- Top of an outrunner motor: joins propeller, shaft and magnet ring, and lets cooling air through.
- Datum: the motor's foot, z up along the shaft.
- Shaft: 8.04 mm across where it is pressed in, with a head on top 10.8 mm across and 1.5 mm high.
- Magnet ring: 71 mm outside, 68 mm bore, upper edge at z = 24; bonded on.
- Propeller: four M3 screws on a 23 mm circle.
- Below: a wave spring of 8.5 × 11.8 mm pushes up at z = 21. The stator's core also ends at z = 21, with windings up to z = 23.5 between radii of 22 and 30 mm. The fixed tower round the upper bearing ends at z = 21 too, between radii of 10 and 13 mm.
- Loads: 88 N of thrust upward, 2.7 N m, 5,000 rpm.
- Rain and dust; 400 a year.

Bore and magnet seat must run true at 5,000 rpm, so both are turned in one chucking from 6061. Milling then opens the bell.

The spigot for the ring is 67.96 mm across and 2 mm long, under a rim of the ring's own 71 mm. The hub takes four tapped M3 holes, right through its 8 mm. The fixed bearing tower lies 1 mm below them, so the propeller's screws may reach at most 8 mm into the hub: a longer one can jam the rotor. A recess 1.5 mm deep in its top holds the shaft's head, so thrust pulls the bell up against that head and does not rely on the press fit. The hub's narrow lower end rests on the wave spring.

Under the web, a recess up to z = 27 clears the windings by 3.5 mm. Six spokes, 7 mm wide and 3 mm thick, leave vents between them, and six slots in the rim let air leave sideways. Torque puts 2,700 / 32 / 6 = 14 N on each spoke's outer end: 14 × 14 / 24.5 = 8 MPa.

CAD program (FreeCAD, mm):

```python
"""Motor bell. Balanced to G 2.5 together with its shaft and magnet ring, by epoxy in the recess."""

import math
import FreeCAD as App
import Part
from FreeCAD import Vector

MOTOR_D = 71
MOTOR_H = 30
PROP_HUB_R = 11.5
STACK_TO = 21
RING_BORE = 68
RING_TO = 24
SHAFT_D = 8
BELL_WEB, BELL_HUB_R, BELL_RIM_R, SPOKES, SPOKE_W, RIM_SLOT = 27, 15, 32, 6, 7, 20
Z = Vector(0, 0, 1)
LEAD_IN = 0.4


def rod(a, b, d):
    return Part.makeCylinder(d / 2, (b - a).Length, a, b - a)


def circle(r, angles, z):
    return [Vector(r * math.cos(math.radians(a)), r * math.sin(math.radians(a)), z) for a in angles]


def turn(profile):
    """Revolves a profile of (radius, z) about z."""
    points = [Vector(r, 0, z) for r, z in profile]
    return Part.Face(Part.makePolygon(points + points[:1])).revolve(Vector(0, 0, 0), Z, 360)


def polar(shape, count, start=0):
    """Copies of a shape, evenly spaced about z."""
    return [shape.rotated(Vector(0, 0, 0), Z, start + i * 360 / count) for i in range(count)]


DIAGONAL = (45, 135, 225, 315)
SPIGOT_R = RING_BORE / 2 - 0.02
MOTOR_BELL = [(SHAFT_D / 2, STACK_TO), (6.5, STACK_TO), (6.5, RING_TO - 2), (SPIGOT_R - 0.4, RING_TO - 2), (SPIGOT_R, RING_TO - 1.6), (SPIGOT_R, RING_TO), (MOTOR_D / 2 - 0.8, RING_TO),
              (MOTOR_D / 2, RING_TO + 0.8), (MOTOR_D / 2, MOTOR_H - 0.6), (MOTOR_D / 2 - 0.6, MOTOR_H), (5.5, MOTOR_H), (5.5, MOTOR_H - 1.5), (SHAFT_D / 2 + LEAD_IN, MOTOR_H - 1.5),
              (SHAFT_D / 2, MOTOR_H - 1.5 - LEAD_IN)]
PROP_HUB = [rod(p + Z * 0.5, p - Z * (MOTOR_H - RING_TO + 2), 3) for p in circle(PROP_HUB_R, DIAGONAL, MOTOR_H)]

bell = turn(MOTOR_BELL)

# recess under the web, open through the rim between the spokes
height = BELL_WEB - STACK_TO
base = Vector(0, 0, STACK_TO)
recess = Part.makeCylinder(BELL_RIM_R, height, base).cut(Part.makeCylinder(BELL_HUB_R, height, base))
slot = Part.makeBox(12, RIM_SLOT, height, Vector(MOTOR_D / 2 - 6, -RIM_SLOT / 2, STACK_TO))
recess = recess.multiFuse(polar(slot, SPOKES, 180 / SPOKES)).removeSplitter()
bell = bell.cut(recess).removeSplitter()

# vents through the web, between the spokes
height = MOTOR_H - BELL_WEB
base = Vector(0, 0, BELL_WEB)
vents = Part.makeCylinder(BELL_RIM_R, height, base).cut(Part.makeCylinder(BELL_HUB_R + 3, height, base))
spoke = Part.makeBox(MOTOR_D / 2, SPOKE_W, height, Vector(0, -SPOKE_W / 2, BELL_WEB))
vents = vents.cut(polar(spoke, SPOKES))
for vent in vents.Solids:
    corners = [e for e in vent.Edges if e.BoundBox.ZLength > height / 2]
    bell = bell.cut(vent.makeFillet(3.2, corners))

bell = bell.cut(PROP_HUB).removeSplitter()

result = bell
Part.show(result)
```
